Lower hinge support for a 1.5 kg vacuum door, 300 a year. Datum: the hinge pin's axis, upright, 18 in front of the panel, door shut.

The pin is 4 mm, fixed in the door and 22.8 long below the door's heel. It must be free to move 1.3 away from the panel and 0.5 toward it, but not sideways. A 0.8 thrust washer lies between this part and the heel. The door is 12 thick, centred on the pin; its heel reaches 11.5 left of it. Beside the bracket the door is cut away to 9 right of the pin.

The door must stop at 105 degrees, resting on its back face. Thirty newtons at its far end, 185 from the pin, then puts about 280 N on this bracket's stop. If its seal is missing, the shut door must land 11.6 from the panel.

M4 screws come through the panel 6 left and 17 right of the pin. A 12 x 3 magnet sits over the right-hand one, its face 10.5 from the panel.

The pin's freedom comes first: a slot 5.8 long and 4.2 wide, square to the panel, runs through the full 22 mm height. It gives 1.3 out and 0.5 in, and the 0.2 of width keeps the door from wandering sideways.

The foot is 11.6 thick, so its face is the landing for a door without its seal. It runs 25 right of the pin, under the door, with a pocket for the magnet. The right-hand screw's thread lies below that pocket.

The stop is a lug that rises 10 above the bracket beside the heel. Its face leans 15 degrees, so the door's back lies flat on it at 105 degrees. Contact is about 3.3 x 9.2 mm, and 280 N over 30 mm² is 9 MPa, easy for 6061. Most of that push runs across the slot, and the slot's inner end takes the rest.

Milled from 6061 and anodised, with fits left bare.

The part in FreeCAD (millimetres):

```python
"""Lower hinge bracket. The origin lies on the panel's face, 18 behind the pin's axis, at the bracket's mid-height; x runs right, y up, z out from the panel."""

import math
import FreeCAD as App
import Part
from FreeCAD import Vector

DOWN = Vector(0, 0, -1)
UP = Vector(0, 0, 1)
BACK = Vector(0, 1, 0)
COARSE = {2.5: 0.45, 3: 0.5, 4: 0.7}
DOOR_T = 12
DOOR_GAP = 12  # from the panel to the door's back
RIM_GAP = 0.8
DOOR_SWING = 105
PIN_Y = -DOOR_GAP - DOOR_T / 2
PIN_D = 4
BRACKET_H, BRACKET_OUT, BRACKET_LEFT, BRACKET_RIGHT, BRACKET_FOOT_L = 22, DOOR_GAP + DOOR_T, -12, 6, 25
BRACKET_FOOT_T = DOOR_GAP - RIM_GAP / 2  # a door without its seal lands on this foot, 0.4 short of the glass rim that the seal meets
BRACKET_R = 3.5
STOP_L, STOP_RIGHT = 10, 18  # the lug on each bracket's foot on which the open door's heel lies flat
BRACKET_SCREW_XS, BRACKET_TAP = (-6, 17), 8.5  # a magnet lies over the second screw
FLOAT_OUT, FLOAT_IN = 1.3, 0.5  # the door floats: 1 out on its unsqueezed seal, and the rest for the scatter of the glass rim's place
PIN_SLOT_W, PIN_SLOT_L = PIN_D + 0.2, PIN_D + FLOAT_OUT + FLOAT_IN
MAGNET_D = 12
MAGNET_FIT = 0.1
MAGNET_SEAT = 7.5  # from the panel to the magnet's back


def outline(*points, y=0):
    """A closed section, parallel to XZ; a point between two others in a tuple of three makes an arc."""
    edges = []
    last = None
    first = None
    for point in points:
        if len(point) == 3:
            start, middle, end = [Vector(x, y, z) for x, z in point]
        else:
            start = end = Vector(point[0], y, point[1])
        if last is None:
            first = start
        else:
            edges.append(Part.LineSegment(last, start).toShape())
        if len(point) == 3:
            edges.append(Part.Arc(start, middle, end).toShape())
        last = end
    edges.append(Part.LineSegment(last, first).toShape())
    return Part.Face(Part.Wire(edges))


def bore(part, places, d, depth, way=DOWN):
    """Flat-bottomed holes, that way from each place."""
    for place in places:
        part = part.cut(Part.makeCylinder(d / 2, depth, place, way))
    return part


def tap(part, places, d, depth, way=DOWN):
    """Blind tapped holes, drilled 1.5 pitches deeper than the thread."""
    part = bore(part, places, d, depth, way)
    return bore(part, places, d - COARSE[d], depth + 1.5 * COARSE[d], way)


def stop_x(z):
    """Where the open door's back lies at that distance from the panel, measured from the pin."""
    lean = math.radians(DOOR_SWING - 90)
    return DOOR_T / 2 / math.cos(lean) - (PIN_Y + z) * math.tan(lean)


def stop_section():
    return outline((stop_x(0), 0), (STOP_RIGHT, 0), (STOP_RIGHT, BRACKET_FOOT_T), (stop_x(BRACKET_FOOT_T), BRACKET_FOOT_T))


magnet = [Vector(BRACKET_SCREW_XS[1], 0, BRACKET_FOOT_T)]
bulge = BRACKET_R * (1 - math.sqrt(0.5))  # from the corner's sides to the middle of its arc
side = outline(
    (BRACKET_LEFT, 0),
    (BRACKET_FOOT_L, 0),
    (BRACKET_FOOT_L, BRACKET_FOOT_T),
    (
        (BRACKET_RIGHT + BRACKET_R, BRACKET_FOOT_T),
        (BRACKET_RIGHT + bulge, BRACKET_FOOT_T + bulge),
        (BRACKET_RIGHT, BRACKET_FOOT_T + BRACKET_R),
    ),
    (
        (BRACKET_RIGHT, BRACKET_OUT - BRACKET_R),
        (BRACKET_RIGHT - bulge, BRACKET_OUT - bulge),
        (BRACKET_RIGHT - BRACKET_R, BRACKET_OUT),
    ),
    (BRACKET_LEFT, BRACKET_OUT),
    y=-BRACKET_H / 2,
)

slot_z = (FLOAT_OUT - FLOAT_IN) / 2 - PIN_Y
slot_r = PIN_SLOT_W / 2
slot_top = slot_z + PIN_SLOT_L / 2
slot_bottom = slot_z - PIN_SLOT_L / 2
slot = outline(
    ((slot_r, slot_top - slot_r), (0, slot_top), (-slot_r, slot_top - slot_r)),
    ((-slot_r, slot_bottom + slot_r), (0, slot_bottom), (slot_r, slot_bottom + slot_r)),
    y=-BRACKET_H / 2 - 1,
)

bracket = side.extrude(BACK * BRACKET_H)
bracket = bracket.cut(slot.extrude(BACK * (BRACKET_H + 2)))
bracket = bracket.fuse(stop_section().extrude(BACK * (BRACKET_H / 2 + STOP_L))).removeSplitter()
bracket = tap(bracket, [Vector(BRACKET_SCREW_XS[0], 0, 0)], 4, BRACKET_TAP, UP)
bracket = bore(bracket, magnet, MAGNET_D + MAGNET_FIT, BRACKET_FOOT_T - MAGNET_SEAT)
bracket = bore(bracket, magnet, 4, BRACKET_FOOT_T)

result = bracket
Part.show(result)
```
